Please design the cross member that joins a rover's two side beams and holds one end of a suspension pivot. Two a year.

Datum: the middle of its upright outer face. The beams' skins stand 406 mm to either side, with 4.9 mm rivet holes 20 mm in from that face, at heights ±40 and ±120. A floor lies 170 below and a removable deck 170 above; both have fixings 13 mm in, at 0, ±180 and ±360 across.

The pivot shaft has a 20 mm spigot, 1.8 long with a 0.4 chamfer at its end, behind a 36 mm shoulder, 89 below centre. An M8 end screw and washer clamp it. It brings 4.8 kN, up or down. Stop bars bolt on with M8 screws at (±350.4, 5.0) and (±378.4, 6.9), and push up with 3 kN a side.

Windows in the skins start 59 mm in; don't cover them. Dusty hall.

The member has to meet a surface on all four sides and carry a vertical load in its own plane. A shallow pan does both: a 2 mm web with a 40 mm flange along each edge, laser-cut and bent from one sheet. The flanges are the riveting lands, stiffen the web, and end 19 mm short of the windows.

I choose 5052-H32 because it bends at a 2 mm inside radius. The flanges stop 6 mm short of each corner, so they fold without meeting; sealant can close the gaps against dust.

The web is thicker than the 1.8 mm spigot is long, so the end washer clamps the sheet. The spigot's chamfer leaves 1.4 mm to bear on the web, so bearing stress is 4,800 / (20 × 1.4) = 171 MPa, below the alloy's yield of about 190. Four rivets a side share 2.4 kN from the pivot and up to 3 kN from a stop bar, about 1.35 kN each if both act together.

The floor stays on, so its flange has rivet holes. The deck comes off, so the top flange has 6.4 mm holes for M5 clinch nuts.

CAD program (FreeCAD, mm):

```python
"""Front cross beam, drawn lying on its upright outer face: that face is z = 0 with the origin in its middle, x runs across, and y is up on the rover."""

import math
import FreeCAD as App
import Part
from FreeCAD import Vector

SHEET = 2
BEND_R, CORNER_RELIEF = 2, 6
CLEAR = {3: 3.4, 4: 4.5, 5: 5.5, 6: 6.6, 8: 9}  # ISO 273 medium
RIVET_HOLE = 4.9
CLINCH = {3: (4.2, 6.3, 1.5), 4: (5.4, 7.9, 2), 5: (6.4, 8.7, 2), 6: (8.7, 11, 4)}  # self-clinching nuts: shank, body, height
BEAM_LOW = 200
BEAM_TOP = 540
BEAM_DEEP = BEAM_TOP - BEAM_LOW
BEAM_MID = (BEAM_TOP + BEAM_LOW) / 2
W_OUT = 500
RAIL_WIDE = 90
W_IN = W_OUT - RAIL_WIDE - 2 * SHEET
PIVOT_Z = 365
CROSS_FLANGE = 40
CROSS_RIVETS = [-120 + 80 * k for k in range(4)]
FLANGE_RIVET_IN = 13
FLANGE_RIVETS = [-360 + 180 * k for k in range(5)]
NOSE_END = -92
MOTOR_FLANGE = 22
W_ARM = 550
W_DRIVE = W_ARM + NOSE_END
FORK_GAP = 24
W_JACK = W_DRIVE - MOTOR_FLANGE + FORK_GAP / 2
ROCKER_REACH = 116
ROCKER_SWING = 15
POST_SPIGOT = 20
LINK_LONG = 74
LINK_DROP = 10
W_LINK = W_JACK  # from the pivot to the link at either end of the bar that swings on it
BAR_Z = PIVOT_Z - LINK_DROP - LINK_LONG
BAR_HIGH = 80
LINK_RISE = ROCKER_REACH * math.sin(math.radians(ROCKER_SWING)) + LINK_DROP * (1 - math.cos(math.radians(ROCKER_SWING)))
BAR_SWING = math.degrees(math.asin(LINK_RISE / W_LINK))
BUFFER_HIGH = 20
BUFFER_Y = 370
STOP_BAR, STOP_BAR_SCREWS = (50, 20), (-14, 14)


def polar(r, angle, about=(0, 0)):
    return about[0] + r * math.cos(math.radians(angle)), about[1] + r * math.sin(math.radians(angle))


def swung(points, angle, about=(0, 0)):
    return [polar(x, angle, polar(y, angle + 90, about)) for x, y in points]


def rounded_block(across, along, high, radius):
    """Block standing on z = 0, with its two lower edges along y rounded."""
    block = Part.makeBox(across, along, high, Vector(-across / 2, -along / 2, 0))
    edges = [e for e in block.Edges if e.CenterOfMass.z < 0.01 and abs(e.CenterOfMass.x) > 1]
    return block.makeFillet(radius, edges)


def folded(across, along, high, thick=SHEET, radius=BEND_R):
    """Sheet on z = 0, along y, with both sides bent up."""
    outside = rounded_block(across, along, high, radius + thick)
    inside = rounded_block(across - 2 * thick, along, high, radius)
    return outside.cut(inside.translated(Vector(0, 0, thick)))


def drill(part, points, way, d, deep):
    """Holes into the part, from points on its surface."""
    return part.cut([Part.makeCylinder(d / 2, deep, Vector(*p), way) for p in points])


def pan(long, wide, high):
    """A sheet on z = 0 with four flanges bent up."""
    ends = folded(long, wide - 2 * CORNER_RELIEF, high)
    sides = folded(wide, long - 2 * CORNER_RELIEF, high).rotated(Vector(0, 0, 0), Vector(0, 0, 1), 90)
    return ends.fuse(sides).removeSplitter()


BUFFER_SEAT = BAR_HIGH / 2 + BUFFER_HIGH  # a stop bar's underside over the pivot, square to the swinging bar at the end of its swing
STOP_BAR_HOLES = [p for s in (-1, 1) for p in swung([(s * BUFFER_Y + y, BUFFER_SEAT + STOP_BAR[1] / 2) for y in STOP_BAR_SCREWS], s * BAR_SWING, (0, BAR_Z))]
DIFFERENTIAL_HOLES = [(POST_SPIGOT + 0.3, [(0, BAR_Z)]), (CLEAR[8], STOP_BAR_HOLES)]
side_rivet_in = CROSS_FLANGE / 2

beam = pan(2 * W_IN, BEAM_DEEP, CROSS_FLANGE)
for s in (-1, 1):
    beam = drill(beam, [(s * W_IN, y, side_rivet_in) for y in CROSS_RIVETS], Vector(-s, 0, 0), RIVET_HOLE, SHEET)
for s, d in ((-1, RIVET_HOLE), (1, CLINCH[5][0])):
    beam = drill(beam, [(x, s * BEAM_DEEP / 2, FLANGE_RIVET_IN) for x in FLANGE_RIVETS], Vector(0, -s, 0), d, SHEET)
for d, points in DIFFERENTIAL_HOLES:
    beam = drill(beam, [(x, y - BEAM_MID, SHEET) for x, y in points], Vector(0, 0, -1), d, SHEET)

result = beam
Part.show(result)
```
